Please design the upper cover of a pool robot. Datum: the robot's middle, z up from the floor, in mm.

- Frame: 4.2 screws at (±160, ±104), z 116, and (±163, 0), z 157; the last two seats carry 6.4 spigots, 1.3 high. The frame's rim (x ±150, y ±110) climbs from z 116 at its ends to 157 mid-length. Suction inside it must not leak.
- Brushes: 86 across, axes at y ±150, z 43, out to x ±143. Tracks reach z 133 at x 153 to 175.
- Side panels meet your hem, at z 51 at the ends and 108 mid-length. Behind it their ears, at x ±180.5 to ±183, rise to z 122; keep them in.
- Two handles: 3.5 screws from below at (±90, ±118), z 126, and (±126, ±87), z 155.5. One lifts 300 N at (0, ±143).
- Top insert: oval 194 x 118, seat at z 184, screws at (0, ±50), duct 83 across. A 15 mm cable guard rises at (97, 0) from a clamp, whose top is at z 181.3; the clamp and a web of the insert at x 83 close the cable's way to the suction.

Trapped air must escape; handles and insert are hollow and vented. Sun and chlorine. 20,000 a year.

Sun and chlorine point to ASA, and the number to injection moulding. One 3 mm skin then carries every seat, drawn along z.

The six frame screws sit in wells 9.6 mm across with 3.5 mm floors. The 300 N lift, levered about the middle screws, puts 206 N on each of the two nearest: 7 MPa under an 8 mm head. The left spigot has a round seat and the right one a slot, 0.6 mm longer each way, which takes up moulding scatter.

A thin rib follows the frame's rim to shut off the suction. If it butted on the rim dry, 0.2 mm of moulding scatter along its 1.1 m would leave a leak of 220 mm². So it stops 1.2 mm above the rim all along, and presses on a strip of closed-cell EPDM sponge, 3 mm wide and 2 mm thick, which the frame's designer is asked to have stuck on the rim. The strip is squeezed by 40% where the rim is level and by 54% where it climbs; with 0.2 mm more gap, it's still squeezed by at least 30%. At each end an opening 360 mm wide lets the brush reach past the shell's lip at y 164.5, about z 95.

The insert's pocket has 0.2 mm of play all round. Its floor has an 86 mm hole for the duct and a slot through which the cable slides to its notch.

Air leaves through slots beside the side wells, four slots in the pocket's floor, and 2.5 mm holes at the handles' posts.

The model, in FreeCAD:

```python
"""Shell."""

import math
import FreeCAD as App
import Part
from FreeCAD import Vector

wall = 3
draft = 1
pin_draft = 0.55
boss_d = {2.9: 6.2, 3.5: 7.2, 4.2: 8.4}  # by the size of the thread-forming screw
pilot_d = {2.9: 2.3, 3.5: 2.8, 4.2: 3.3}
clear_d = {2.9: 3.2, 3.5: 3.9, 4.2: 4.6}
spigot_d, spigot_h = 6.4, 1.3  # on the frame's two middle seats
shell_slot = (0.6, 0)
skin_rings = [  # half width, half length, corner x, corner y, corner's reach, height at the ends, at the corner, at the sides
    (184, 162, 176, 160, 10, 12, 12, 12),
    (196, 180, 190, 174, 10, 21, 21, 21),
    (200, 187, 194, 183, 9, 42, 42, 42),
    (198, 182, 192, 177, 10, 75, 70, 96),
    (196, 171, 190, 163, 12, 96, 89, 130),
    (194, 150, 188, 144, 20, 98, 98, 134),
    (191, 140, 183, 130, 44, 101, 100, 137),
    (189, 135, 181, 123, 52, 124, 117, 152),
    (177, 105, 166, 89, 50, 161, 158, 179),
    (140, 74, 125, 63, 43, 185, 182, 191),
    (80, 48, 76, 45, 32, 198, 197, 198),
    (20, 20, 20, 20, 8, 201, 201, 201),
]
hump_y = 75  # half the width of the shoulder's hump
seam_nose = (172, 51)
seam_peak = 118
seam_r = 140
cheek_x, lip_y, lip_r = 180, 164.5, 14
corner_well, side_well, well_d = (160, 104), (163, 0), 9.6
insert_a = 97
insert_b = 59
pocket_z, insert_screw_y = 184, 50
entry_x, entry_d = 97, 19
duct_d = 78
vent_d = 2.5
vent_w = 3.4
pocket_vent = (69, 42)
ear_rib_y = 28
ear_rib_z = 112
bow_a = 156
bow_b = 136
bow_y = -7
post_x = 90
post_seat_z = 126
handle_end_x, handle_end_seat_z = 126, 155.5
panel_x = 180.5
frame_x, frame_y, frame_wall, waist_z, frame_lean = 147, 99, 3.6, 45, 7.4
frame_low_z = 116
frame_top_z = 157
gable_y = (42, 90)
rim_gap = 1.2  # from the frame's rim up to the rib, for a 2 mm strip of sponge


def slope(degrees):
    return math.tan(math.radians(degrees))


def outline(*points):
    """A wire through the corners (x, y); a third number rounds that corner."""
    places = [Vector(p[0], p[1], 0) for p in points]
    turns = []
    for i, p in enumerate(places):
        r = points[i][2] if len(points[i]) == 3 else 0
        if r > 0:
            back = (places[i - 1] - p).normalize()
            ahead = (places[(i + 1) % len(places)] - p).normalize()
            half = back.getAngle(ahead) / 2
            reach = r / math.tan(half)
            middle = p + (back + ahead).normalize() * (r / math.sin(half) - r)
            turns.append((p + back * reach, middle, p + ahead * reach))
        else:
            turns.append((p,))
    edges = []
    for turn, following in zip(turns, turns[1:] + turns[:1]):
        if len(turn) == 3:
            edges.append(Part.Arc(*turn).toShape())
        edges.append(Part.LineSegment(turn[-1], following[0]).toShape())
    return Part.Wire(edges)


def rect(w, l, r=0):
    return outline(*[(sx * w / 2, sy * l / 2, r) for sx, sy in ((1, 1), (-1, 1), (-1, -1), (1, -1))])


def between(*wires):
    return Part.makeLoft(list(wires), True, True)


def slab(w, l, start, end, r=0, taper=0, at=(0, 0)):
    """A block, w x l at start, that narrows by its taper toward end."""
    step = abs(end - start) * slope(taper)
    far = rect(w - 2 * step, l - 2 * step, r and max(r - step, 0.3))
    return between(rect(w, l, r).translated(Vector(*at, start)), far.translated(Vector(*at, end)))


def rod(d, start, end, taper=0, at=(0, 0)):
    """A round pin, d across at start, that narrows by its taper toward end."""
    length = abs(end - start)
    base, way = Vector(*at, start), Vector(0, 0, 1 if end > start else -1)
    if taper:
        return Part.makeCone(d / 2, d / 2 - length * slope(taper), length, base, way)
    return Part.makeCylinder(d / 2, length, base, way)


def pilot(d, mouth, end, at=(0, 0)):
    """The cored hole for a thread-forming screw of size d."""
    return rod(pilot_d[d], mouth, end, pin_draft, at)


def slotted(d, start, end, at, shift):
    """A round, drawn out each way by shift (x, y), if there is one."""
    if not shift:
        return rod(d, start, end, 0, at)
    middle, reach = Vector(*at, start), Vector(*shift, 0)
    along = Vector(*shift, 0).normalize() * (d / 2)
    side = Vector(-along.y, along.x, 0)
    a, b = middle - reach, middle + reach
    edges = [
        Part.LineSegment(a - side, b - side).toShape(),
        Part.Arc(b - side, b + along, b + side).toShape(),
        Part.LineSegment(b + side, a + side).toShape(),
        Part.Arc(a + side, a - along, a - side).toShape(),
    ]
    return Part.Face(Part.Wire(edges)).extrude(Vector(0, 0, end - start))


def spigot_seat(start, at=(0, 0), shift=None):
    return slotted(spigot_d + 0.1, start, start + spigot_h + 0.2, at, shift)


def oval(a, b, start, end, taper=0):
    step = abs(end - start) * slope(taper)
    return between(*[Part.Wire([Part.Ellipse(Vector(0, 0, z), a - s, b - s).toShape()]) for z, s in ((start, 0), (end, step))])


def across(wire, start, end):
    """An outline drawn in y and z, carried along x."""
    face = Part.Face(wire)
    face.Placement = App.Placement(Vector(start, 0, 0), App.Rotation(Vector(1, 1, 1), 120))
    return face.extrude(Vector(end - start, 0, 0))


def corners(x, y):
    return [(sx * x, sy * y) for sx in ((1, -1) if x else (1,)) for sy in ((1, -1) if y else (1,))]


def skin_ring(a, b, cx, cy, reach, end_z, corner_z, side_z):
    end = [(x, b - (b - cy) * (x / cx) ** 2, end_z + (corner_z - end_z) * (x / cx) ** 2) for x in (0, (cx - reach) / 2, cx - reach)]
    hump = lambda y: (1 - (y / cy) ** 2) / (1 + (y / hump_y) ** 2)
    side = [(a - (a - cx) * (y / cy) ** 2, y, corner_z + (side_z - corner_z) * hump(y)) for y in ((cy - reach) * k / 3 for k in (3, 2, 1, 0))]
    quarter = [*end, (cx, cy, corner_z), *side]
    half = quarter + [(x, -y, z) for x, y, z in quarter[-2::-1]]
    return [Vector(*p) for p in half + [(-x, y, z) for x, y, z in half[-2:0:-1]]]


def spans(poles):
    """The Bezier spans of the cubic spline on these poles."""
    return [[(a + b * 4 + c) / 6, (b * 2 + c) / 3, (b + c * 2) / 3, (b + c * 4 + d) / 6] for a, b, c, d in zip(poles, poles[1:], poles[2:], poles[3:])]


def bezier_edge(poles):
    curve = Part.BezierCurve()
    curve.setPoles(poles)
    return curve.toShape()


def bezier_face(poles):
    surface = Part.BezierSurface()
    surface.increase(3, 3)
    for u, row in enumerate(poles, 1):
        for v, pole in enumerate(row, 1):
            surface.setPole(u, v, pole)
    return surface.toShape()


def skin(depth=0):
    """The robot's outer body, or what lies so deep under it."""
    net = [skin_ring(*ring) for ring in skin_rings]
    below, above = [net[0], *net[:-1]], [*net[1:], net[-1]]
    net = [[p - (up[j] - down[j]).cross(ring[(j + 1) % len(ring)] - ring[j - 1]).normalize() * depth for j, p in enumerate(ring)] for ring, down, up in zip(net, below, above)]
    for k in (0, -1):
        net[k] = [Vector(p.x, p.y, net[k][0].z) for p in net[k]]
    net = [[a * 2 - b for a, b in zip(net[0], net[1])], *net, [a * 2 - b for a, b in zip(net[-1], net[-2])]]
    rings = [spans(ring + ring[:3]) for ring in net]
    faces = [Part.Face(Part.Wire([bezier_edge(span) for span in rings[k]])) for k in (1, -2)]
    for strip in zip(*rings):
        faces += [bezier_face(patch) for patch in zip(*[spans(poles) for poles in zip(*strip)])]
    return Part.Solid(Part.Shell(faces))


def seam_outline():
    y, z = seam_nose
    return outline((-260, -60), (260, -60), (260, z), (y, z, 12), (0, seam_peak, seam_r), (-y, z, 12), (-260, z))


def gable(lift=0):
    """All that lies under the chassis' top edge."""
    top = [(260, frame_low_z), (gable_y[1], frame_low_z, 10), (gable_y[0], frame_top_z, 10)]
    under = outline((-260, -60), (260, -60), *top, *[(-p[0], *p[1:]) for p in top[::-1]])
    return across(under, -260, 260).translated(Vector(0, 0, lift))


shell_wells = [(at, z) for place, z in ((corner_well, frame_low_z), (side_well, frame_top_z)) for at in corners(*place)]
well_floor = 3.5
bow_at = lambda x: (x, bow_y - bow_b * math.sqrt(1 - (x / bow_a) ** 2))
handle_seats = [(at, z) for x, z in ((post_x, post_seat_z), (handle_end_x, handle_end_seat_z)) for at in corners(*bow_at(x))]
post_vents = corners(post_x - 3.8, bow_at(post_x)[1] + 5)
frame_top_y = frame_y + frame_wall / 2 + (frame_low_z - waist_z) * slope(frame_lean)


def shell_core_features():
    """What hangs under the dome: the rib over the chassis' rim, screw wells, the insert's pocket, the handles' seats."""
    w, l = 2 * (frame_x + frame_wall) - 1, 2 * frame_top_y
    under = slab(w + 1.4, l + 1.4, frame_low_z, 205, 7, -0.5)
    under = under.cut(slab(w - 1.4, l - 1.4, frame_low_z, 205, 5.6, 0.5))
    under = under.cut(gable(rim_gap))
    parts = [rod(well_d + 4.2, z, 205, -draft, at) for at, z in shell_wells]
    parts += [rod(8.2, z, 205, -draft, at) for at, z in handle_seats]
    parts.append(oval(insert_a + 2.7, insert_b + 2.7, pocket_z - 2.5, 205, -draft))
    parts.append(rod(entry_d + 5, pocket_z - 2.5, 205, -draft, (entry_x, 0)))
    parts += [rod(boss_d[3.5], pocket_z - 1, pocket_z - 12, draft, at) for at in corners(0, insert_screw_y)]
    for turn in (0, 180):  # these ribs keep the side panels' ears in
        for y in (-ear_rib_y, ear_rib_y):
            rib = between(*[outline((x, -t), (200, -t), (200, t), (x, t)).translated(Vector(0, y, z)) for x, z, t in ((panel_x + 5, ear_rib_z, 0.68), (panel_x + 2.8, ear_rib_z + 3, 0.71), (panel_x + 2.4, ear_rib_z + 43, 1.08))])
            parts.append(rib.rotated(Vector(0, 0, 0), Vector(0, 0, 1), turn))
    return under.multiFuse(parts).removeSplitter().common(skin(wall / 2))


def shell_vents():
    """Slots up to the dome: the shoulders' air leaves by the side wells, and the crown's under the top insert."""
    slots = [slab(vent_w, vent_w, frame_top_z - 1, 200, 0, 0.5, at) for at in corners(side_well[0] - well_d / 2 - vent_w / 2 + 0.2, 0)]
    slots += [slab(vent_w, 14, pocket_z - 3, 200, 0, 0.5, at) for at in corners(*pocket_vent)]
    inside = skin(wall + 0.2)
    return [slot.common(inside) for slot in slots]


shell = skin().cut(skin(wall))
shell = shell.cut(across(seam_outline(), -260, 260))
# the rollers' openings
shell = shell.cut([slab(2 * cheek_x, 60, 0, 130, lip_r, 0, at) for at in corners(0, lip_y + 30)])
shell = shell.fuse(shell_core_features()).removeSplitter()
pocket = [oval(insert_a + 0.2, insert_b + 0.2, pocket_z, 215, -draft), rod(entry_d, pocket_z, 215, -draft, (entry_x, 0))]
wells = [rod(well_d, z + well_floor, 215, -draft, at) for at, z in shell_wells]
shell = shell.cut(pocket + wells)
# for the duct, with the slot along which the cable slides to its notch
duct = rod(duct_d + 8, pocket_z - 3, pocket_z + 0.5)
cable_slot = slotted(entry_d - 1.5, pocket_z - 3, pocket_z + 0.5, (entry_x / 2 - 0.5, 0), (entry_x / 2 - 0.5, 0))
shell = shell.cut(duct.fuse(cable_slot).removeSplitter())
holes = [slotted(clear_d[4.2], z - 1, z + 4, at, at[0] > 0 and shell_slot) for at, z in shell_wells] + [rod(clear_d[3.5], z - 1, 190, -pin_draft, at) for at, z in handle_seats]
shell = shell.cut(holes + [pilot(3.5, pocket_z + 1, pocket_z - 13, at) for at in corners(0, insert_screw_y)])
shell = shell.cut([spigot_seat(frame_top_z, at, at[0] > 0 and shell_slot) for at in corners(*side_well)])
shell = shell.cut(shell_vents() + [rod(vent_d, 125, 160, pin_draft, at) for at in post_vents])  # the skirts' air rises through the handles' posts

result = shell.removeSplitter()
Part.show(result)
```
